Two lugs carry the hopper of a plastics shredder while a screw jack tilts it back by 35°. Both are to be the same piece.

Interfaces, from the pivot's axis:
- Below: the flat top of a cross beam, 230 under the axis. The flat is 108 from front to back, and its middle lies 105 in front of the axis.
- At the axis: a pin of 40 in a dry bush, 44 outside and 40 long.
- At the sides: the hopper's fork, 42 between its cheeks.
- Above: the hopper's own beam, which comes no nearer than 140 to the axis.

The lugs' middles are 1,250 apart, and their bores must line up. The jack pushes with at most 25 kN, 205 outside the left lug, which puts at most 25 × 1,455/1,250 = 29 kN on that lug, upward.

The tilt is used twice a shift. 80 lugs a year.

The pivot stands behind the beam that carries it, so the lug has to lean back by 105 over its height of 230. A profile flame-cut from 40 mm S355 plate does this in one piece, and it welds well.

The 40 mm thickness supports the bush over its whole length and leaves 1 mm to each cheek of the fork. The bush then bears 29,000/(40 × 40) = 18 MPa.

The bending moment is greatest at the foot, which uses the full 108 of the beam's flat. The pull bends it with 29,000 × 105 = 3,050,000 N mm; over 40 × 108²/6 that is 39 MPa, and the direct pull adds 7. Around the bush the head has a radius of 50, which leaves 56 mm of steel across the bore, at 13 MPa.

The bore of 44 is made once both lugs are welded in place. Welding would otherwise pull two finished holes, 1,250 apart, out of line.

The model, in build123d:

```python
"""Pivot lug."""

import math
from build123d import *

PIVOT = (1235, 470)
PIVOT_BEAM = (1130, 170)
PIVOT_BEAM_SIZE = 140
LUG_T = 40
LUG_R = 50
PIVOT_D = 40
CUT = Mode.SUBTRACT


def tangent(point, centre, radius, hand):
    """Where a line from the point touches the circle."""
    angle = math.atan2(point[1] - centre[1], point[0] - centre[0]) + hand * math.acos(radius / math.dist(point, centre))
    return centre[0] + radius * math.cos(angle), centre[1] + radius * math.sin(angle)


def lobe(points, centre, radius, holes=(), x=0):
    """A side outline that runs anticlockwise through the points and closes round a circle."""
    start, end = tangent(points[-1], centre, radius, 1), tangent(points[0], centre, radius, -1)
    with BuildSketch(Plane.YZ.offset(x)) as sketch:
        with BuildLine():
            Polyline(end, *points, start)
            TangentArc(start, end, tangent=Vector(start) - Vector(points[-1]))
        make_face()
        for d, centres in holes:
            with Locations(*centres):
                Circle(d / 2, mode=CUT)
    return sketch.sketch


y, z = PIVOT_BEAM[0] - PIVOT[0], PIVOT_BEAM[1] + PIVOT_BEAM_SIZE / 2 - PIVOT[1]
with BuildPart() as part:
    extrude(lobe([(y - 54, z), (y + 54, z)], (0, 0), LUG_R, [(PIVOT_D + 4, [(0, 0)])]), LUG_T)

result = part.part
```
